The pivot pin for the links of a pallet truck's lift.

- Two steel plates, 10 mm thick and 21 apart, hold it in 20 mm bores. Their outer faces are 41 mm apart, but they are welded and may stand up to 3 mm wider.
- Between them a bronze bush, 20 bore and 15 long, swings 17° either way. The bush must turn on the pin, never the pin in the plates.
- A 4 mm spring pin, 15.5 from the axis, stands 3 mm out of one plate.
- Radial load at the bush: up to 9 kN.
- A fitter slides it in and out by hand.
- Six per truck, 720 a year.

Shear is no concern at 20 mm: 9,000 / (2 × 313 mm²) = 14 MPa. Bending between the plates gives 4.5 kN × 11.75 mm / 780 mm³ = 68 MPa. Wear under the bush matters more, with 9,000 / (20 × 15) = 30 MPa of pressure, so the pin is 42CrMo4, turned from bar, induction hardened and ground.

The shank is 19.96 mm, which slides into its bores by hand.

A head of 32 mm diameter and 3 thick stops it at one side. A notch 5 mm wide in the head's rim takes the spring pin, so the shank cannot turn and wear its bores.

At the other side a groove for a DIN 471 ring starts 44 mm under the head. That is 41 plus the 3 mm by which the plates may spread; shims take up what is left over. Beyond the groove 2 mm of steel back the ring, and the tip is chamfered to find the bores.

CAD program (FreeCAD, mm):

```python
"""Link pin."""

import FreeCAD as App
import Part
from FreeCAD import Vector

SIDE_ROOM = 3
LUG_T = 10
LINK_T = 15
CYLINDER_EYE = 54
CLEVIS, CYLINDER_GAP = LINK_T + 2 * SIDE_ROOM, CYLINDER_EYE + 2 * SIDE_ROOM  # the gaps between two lugs
FORK_W = 170
FORK_T = 5
PIVOT_PLATE_T = 10
ENTRY_W = 36
ENTRY_LUG_T = 8
PIN_D, SMALL_PIN_D, ENTRY_PIN_D, PIN_HEAD, PIN_END, AXLE_ROOM = 20, 16, 12, 3, 2, 0.8
RUNNING_PLAY = 0.04
AXLE_PLAY = 0.02
LOCK_OFF = 5.5
LOCK_NOTCH = 5
NOTCH_OFF = 5
CIRCLIPS = {12: (11.5, 1), 16: (15.2, 1), 20: (19, 1.2)}  # DIN 471: groove diameter, thickness
BUSH_LENGTH = 20
ROD_CLEVIS = BUSH_LENGTH + 2 * SIDE_ROOM
ROLLER_W = 70
SPACER_RING = 2
ROCKER_T = 8
CRANK_HALF = 51
ROCKER_HALF = ROLLER_W / 2 + SPACER_RING + ROCKER_T
LEAD_IN = 0.5
GAPS = dict(  # between the two plates that hold each pin, and their thickness
    link=(CLEVIS, LUG_T), lever=(ROD_CLEVIS, LUG_T), cylinder=(CYLINDER_GAP, LUG_T), crank=(FORK_W - 2 * (FORK_T + PIVOT_PLATE_T), PIVOT_PLATE_T), horn=(2 * CRANK_HALF, LUG_T),
    rocker=(2 * CRANK_HALF, LUG_T), axle=(2 * (ROCKER_HALF - ROCKER_T), ROCKER_T), entry=(ENTRY_W + 2 * SIDE_ROOM, ENTRY_LUG_T))
PINS = {  # diameter, grip and room under the circlip; all slide in by hand, and are kept from turning so that the bush does
    kind: (dict(rocker=SMALL_PIN_D, entry=ENTRY_PIN_D).get(kind, PIN_D), gap + 2 * t, AXLE_ROOM if kind == "axle" else SIDE_ROOM) for kind, (gap, t) in GAPS.items()}


def half_section(*points):
    """The (radius, z) outline of a round piece."""
    corners = [Vector(r, 0, z) for r, z in points]
    return Part.Face(Part.makePolygon(corners + corners[:1]))


def pin_line(kind):
    """(radius, z) along a headed pin, from its tip to under its head at z = 0, with the DIN 471 groove."""
    d, grip, room = PINS[kind]
    r, groove, wide = (d - (AXLE_PLAY if kind == "axle" else RUNNING_PLAY)) / 2, CIRCLIPS[d][0] / 2, CIRCLIPS[d][1] + 0.1
    near = -grip - room
    tip = near - wide - PIN_END
    return [(r - LEAD_IN, tip), (r, tip + LEAD_IN), (r, near - wide), (groove, near - wide), (groove, near), (r, near), (r, 0)]


def head_radius(kind):
    return PINS[kind][0] / 2 + LOCK_OFF + 0.5


kind = "link"

line, head = pin_line(kind), head_radius(kind)
pin = half_section((0, line[0][1]), *line, (head, 0), (head, PIN_HEAD), (0, PIN_HEAD)).revolve(Vector(0, 0, 0), Vector(0, 0, 1), 360)

# the lock notch, round at its inner end and open at the rim of the head
notch_r = LOCK_NOTCH / 2
notch_x = PINS[kind][0] / 2 + NOTCH_OFF + notch_r - LOCK_NOTCH / 2
top, bottom = Vector(notch_x, notch_r, 0), Vector(notch_x, -notch_r, 0)
inner = Vector(notch_x - notch_r, 0, 0)
reach = Vector(LOCK_NOTCH, 0, 0)
notch = Part.Wire([
    Part.Arc(top, inner, bottom).toShape(),
    Part.LineSegment(bottom, bottom + reach).toShape(),
    Part.LineSegment(bottom + reach, top + reach).toShape(),
    Part.LineSegment(top + reach, top).toShape(),
])
pin = pin.cut(Part.Face(notch).extrude(Vector(0, 0, PIN_HEAD)))

result = pin
Part.show(result)
```
